- Catches an air piston at the end of its stroke when the air fails, and lets go when air returns.
- Datum: the piston's axis; distances run outward.
- Piston: a waist of 17 mm radius beside a collar of 20.5 mm radius, in a bore of 23.3 mm radius. The collar's leading edge has a 3 mm x 45° chamfer, which lifts the pin as the piston comes in.
- Housing: a 6.2 mm hole from that bore to 32 mm, then a 14 mm bore to 56.5 mm, closed there by a vented cap.
- Spring: 9 mm inside, 11 mm outside, between pin and cap. It pushes inward with at most 45 N.
- Air from the piston's bore, 0.45 MPa or more, must lift the pin clear of the collar without leaking past it.
- Side load from the collar when caught: up to 2.1 kN.
- 400 a year, 5 to 60 °C, lightly greased.

The 2.1 kN side load acts about 4.3 mm from the mouth of the hole. On a 6 mm nose that bends with 2.1 kN x 4.3 mm / 21 mm³ = 430 MPa. I turn the pin from quenched and tempered 42CrMo4, which has ample strength for that, and nickel-plate it.

The nose is 14.5 mm long. With the pin resting on the floor of the 14 mm bore, its tip stands 0.5 mm off the waist and overlaps the collar by 3 mm.

The land is a small piston, 13.9 mm across and 10 mm long. A groove at its middle takes an 11 x 1.5 mm O-ring. At 0.45 MPa the air lifts with 154 mm² x 0.45 = 69 N, more than the spring's 45 N. That is enough only while the collar stands off the pin. Under the 2.1 kN side load, friction at the collar alone is about 0.1 x 2.1 kN = 210 N, and the pin stays caught. So when air returns, it must first go to the piston's other side and push the collar off the pin, and only then to this one. The other side must then let its air out slowly, through a throttle, so that the collar stays off until the pin is up.

A 6 mm stem, 11 mm long, guides the spring and meets the cap after 3.5 mm. The nose is then 0.5 mm clear of the collar. Both ends have 0.5 mm chamfers.

The model, in OpenSCAD:

```openscad
// Lock pin. Its land stands on z = 0, the floor of the 14 mm bore, 32 mm out from the air piston's axis.
// Its nose points down, toward that axis.

$fn = 96;

EDGE = 0.5;
BLOCK_W = 169;
BORE_Y = 28;
WAIST_D = 34;
LOCK_NOSE_D = 6;
LOCK_BORE = 14;
LOCK_FLOOR = 60;
LOCK_LAND = 10;
LOCK_TRAVEL = 3.5;
LOCK_NOSE_L = LOCK_FLOOR - BORE_Y - WAIST_D / 2 - 0.5;
LOCK_STEM_L = BLOCK_W / 2 - LOCK_FLOOR - LOCK_LAND - LOCK_TRAVEL;
LOCK_FIT = LOCK_BORE - 0.1;
LOCK_GROOVE_D = 11.4;
LOCK_GROOVE_W = 2;

// Half section of a rod from z = bottom to z = top, chamfered at both ends
module rod_profile(d, bottom, top, edge) {
    polygon([
        [0, bottom],
        [d / 2 - edge, bottom],
        [d / 2, bottom + edge],
        [d / 2, top - edge],
        [d / 2 - edge, top],
        [0, top]
    ]);
}

module pin() {
    rotate_extrude()
        difference() {
            union() {
                rod_profile(LOCK_NOSE_D, -LOCK_NOSE_L, LOCK_LAND + LOCK_STEM_L, EDGE);
                square([LOCK_FIT / 2, LOCK_LAND]);
            }
            translate([LOCK_GROOVE_D / 2, (LOCK_LAND - LOCK_GROOVE_W) / 2])
                square([LOCK_BORE, LOCK_GROOVE_W]);
        }
}

pin();
```
